Shopping bags of up to 10 kg stand on a robot's aluminium trays, and each tray needs a loose, washable inlay that keeps goods from sliding off and hides the screws; 1,800 a year. The tray plate is 384 x 546 mm with 85 mm corners, and lips along its long sides stand 9 mm above its top face, 3 mm outside that outline. Screw heads 7.6 mm across and 2.2 mm high lie 11 mm from each short end, at 33 mm either side of the middle at one end and 97 mm at the other. A basket of 280 x 420 mm must stand flat.

The plate carries the weight, so the inlay only has to be tough, smooth and easy to lift out. It is vacuum formed from ABS to a 2 mm wall and follows the plate's outline of 384 x 546 mm.

A hollow bead runs all round. It is 9 mm high, level with the tray's lips, so no edge stands up to catch a bag. Under it there is 7 mm of room, and the screw heads, 7 to 15 mm from the end, disappear there without holes or pockets.

Outside, the bead leans 15 degrees, which lets the part off its mould. Inside, it falls at only 25 degrees, so crumbs wipe out and a bag slides back to the middle. The top is rounded. A flat floor of 316 x 478 mm is left, more than the basket needs. It lies directly on the plate and so doesn't bend under load.

The model, in FreeCAD:

```python
"""Tray liner."""

import math
import FreeCAD as App
import Part
from FreeCAD import Vector

TRAY_W = 384
TRAY_L = 546
TRAY_R = 85
MAT_WALL, MAT_H, MAT_DRAFT, MAT_BEAD, MAT_SLOPE = 2, 9, 15, 19, 25


def tray_outline(inset, z):
    """The tray's rounded rectangle, drawn in by inset, at height z."""
    x, y, r = TRAY_W / 2 - inset, TRAY_L / 2 - inset, TRAY_R - inset
    cx, cy = x - r, y - r
    up = Vector(0, 0, 1)
    return Part.Wire([
        Part.makeLine(Vector(-cx, -y, z), Vector(cx, -y, z)),
        Part.makeCircle(r, Vector(cx, -cy, z), up, 270, 360),
        Part.makeLine(Vector(x, -cy, z), Vector(x, cy, z)),
        Part.makeCircle(r, Vector(cx, cy, z), up, 0, 90),
        Part.makeLine(Vector(cx, y, z), Vector(-cx, y, z)),
        Part.makeCircle(r, Vector(-cx, cy, z), up, 90, 180),
        Part.makeLine(Vector(-x, cy, z), Vector(-x, -cy, z)),
        Part.makeCircle(r, Vector(-cx, -cy, z), up, 180, 270),
    ])


def liner_body(wall=0, below=0):
    """The tray liner as a solid: a floor with a rounded bead all round. With a wall: the room under it."""
    draft, slope = math.radians(MAT_DRAFT), math.radians(MAT_SLOPE)
    top, floor = MAT_H - wall, MAT_WALL - wall

    inset = wall / math.cos(draft) - below * math.tan(draft)
    top_inset = inset + (top + below) * math.tan(draft)
    body = Part.makeLoft([tray_outline(inset, -below), tray_outline(top_inset, top)], True, True)

    inset = MAT_BEAD - wall * math.tan(slope / 2)
    floor_inset = inset + (top - floor) / math.tan(slope)
    body = body.cut(Part.makeLoft([tray_outline(floor_inset, floor), tray_outline(inset, top)], True, True))

    rim = [e for e in body.Edges if e.CenterOfMass.z > top - 0.01]
    return body.makeFillet(5 - wall, rim)


liner = liner_body().cut(liner_body(MAT_WALL, 1))

result = liner
Part.show(result)
```
